In this servo a fixed tower carries the pin of an intermediate gear, and the gear's wheel has to turn round the tower while its pinion sits above it. Design the wheel.

Datum: pin axis and underside of the wheel's teeth, z up, mm. The tower is 6.4 across, 0.15 off the axis, and ends at z 4.3. The driving pinion has 14 teeth, module 0.3, 20°, shifted +0.4, at 9.15 centres, toothed over z −0.4 to 1.5. On the same axis as that pinion, a gear 5.92 across begins at z 1.9. A larger wheel passes overhead at z 6.9.

The pinion to be carried enters from above. It has a stub from z 4.4 to 6.4 with 12 teeth, module 0.3, shifted +0.4, tips 3.91, roots 3.09 with fillets. Torque is 0.24 N·m at stall. Centres may be 0.09 close, and each of the two gears has 0.03 of play in diameter on its pin. Yearly need: 30,000, running in grease.

The wheel has to reach over the tower, so it becomes a bell: a toothed rim at the bottom, a hub round the tower and a closed top that holds the pinion. It is turned from bar from both ends, broached, hobbed and hardened.

At 9.15 mm centres and module 0.3 the mate's 14 teeth leave 47 here. The tooth force is only 0.24 N·m / 7.05 mm = 34 N, so 1.5 mm of face is enough and ends 0.4 mm below the neighbouring gear. Thinning the teeth by 0.05 mm, with the play on the pins, keeps the mesh free at close centres.

The hub is 10.5 mm outside and passes that neighbour with 0.9 mm to spare. Its room is 8 mm across and 4.6 mm deep, clear of the tower all round and above.

The top is 1.8 mm thick. Its hole is broached from a 3.4 mm pilot to the pinion's tooth form, 3.9 mm outside, so the stub's flanks take the torque and its tips grip by 0.01 mm.

The part in CadQuery (millimetres):

```python
"""Second wheel."""

import math
import cadquery as cq

LEAD_IN = 0.3
STAGE_1 = (0.3, 9, 53, 1.0)
STAGE_2 = (0.3, 14, 47, 1.5)
STAGE_3 = (0.3, 12, 49, 2.5)
PRESSURE_ANGLE, SHIFT = 20, 0.4  # pinions are shifted out and wheels in
BACKLASH = 0.05
END_PLAY, GEAR_GAP = 0.1, 0.4  # along the pins, and between wheels that pass each other
BUSH_FLANGE_T = 0.2
STUB_2 = (3.9, 3.4, 2.0)
STUB_FLANK_PLAY = 0.02
EDGE = 0.1
PINION_1_L = 3.2
PINION_2_L = 5.0
PINION_3_L = 7.5
HUB_D, HUB_ROOM_D, HUB_TOP_T = 10.5, 8.0, 1.8  # the second wheel is a bell over the pin tower
DECK_Z = 27.5
GEAR_1_Z = DECK_Z + BUSH_FLANGE_T + END_PLAY
WHEEL_2_Z = GEAR_1_Z + STAGE_1[3] + GEAR_GAP
PINION_3_Z = GEAR_1_Z + PINION_1_L + END_PLAY
TRAIN_TOP = PINION_3_Z + PINION_3_L
PINION_2_Z = TRAIN_TOP - PINION_2_L
WHEEL_2_H = PINION_2_Z + STUB_2[2] - WHEEL_2_Z


def polar(r, angle):
    return (r * math.cos(angle), r * math.sin(angle))


def half_tooth(r, module, teeth, shift, thinned):
    """Half the angle that an involute tooth spans at radius r."""
    alpha = math.radians(PRESSURE_ANGLE)
    here = math.acos(min(1.0, module * teeth / 2 * math.cos(alpha) / r))
    width = module * (math.pi / 2 + 2 * shift * math.tan(alpha)) - thinned
    return width / (module * teeth) + math.tan(alpha) - alpha - math.tan(here) + here


def toothed(module, teeth, shift, thinned, tip_d=None, root_d=None):
    """An involute outline with one tooth on +x and rounded roots; tip_d and root_d cut it short."""
    pitch = module * teeth / 2
    tip = tip_d / 2 if tip_d else pitch + module * (1 + shift)
    root = root_d / 2 if root_d else pitch - module * (1.25 - shift)
    foot = root if root_d else root + 0.2 * module
    radii = [foot + (tip - foot) * k / 5 for k in range(6)]
    spans = [half_tooth(r, module, teeth, shift, thinned) for r in radii]
    step, outline = 2 * math.pi / teeth, cq.Workplane("XY")
    for k in range(teeth):
        rise = [polar(r, k * step - s) for r, s in zip(radii, spans)]
        fall = [polar(r, k * step + s) for r, s in zip(radii, spans)][::-1]
        outline = (
            outline.spline(rise)
            .threePointArc(polar(tip, k * step), fall[0])
            .spline(fall)
            .threePointArc(polar(root, (k + 0.5) * step), polar(foot, (k + 1) * step - spans[0]))
        )
    return outline.close()


def socket_outline(stage, stub):
    """The broached hole that takes a pinion's stub."""
    return toothed(stage[0], stage[1], SHIFT, -STUB_FLANK_PLAY, stub[0], stub[1])


def socket_mouth(stub, z):
    """The countersink that leads a stub into a wheel's face at z."""
    mouth_d = stub[0] + EDGE
    return turned([(0, z), (mouth_d, z), (0, z - mouth_d / 2)])


def wheel_outline(stage, thinned=BACKLASH):
    return toothed(stage[0], stage[2], -SHIFT, thinned)


def turned(points):
    """A half section through (diameter, z) points, revolved about the z axis."""
    return (
        cq.Workplane("XZ")
        .polyline([(d / 2, z) for d, z in points])
        .close()
        .revolve(360, (0, 0, 0), (0, 1, 0))
    )


hub = cq.Workplane("XY").circle(HUB_D / 2).extrude(WHEEL_2_H)
hub_room = cq.Workplane("XY").circle(HUB_ROOM_D / 2).extrude(WHEEL_2_H - HUB_TOP_T)

wheel = (
    wheel_outline(STAGE_2)
    .extrude(STAGE_2[3])
    .union(hub)
    .faces(">Z")
    .edges()
    .chamfer(LEAD_IN)
    .cut(hub_room)
    .cut(socket_outline(STAGE_3, STUB_2).extrude(WHEEL_2_H))
    .cut(socket_mouth(STUB_2, WHEEL_2_H))
)

result = wheel
```
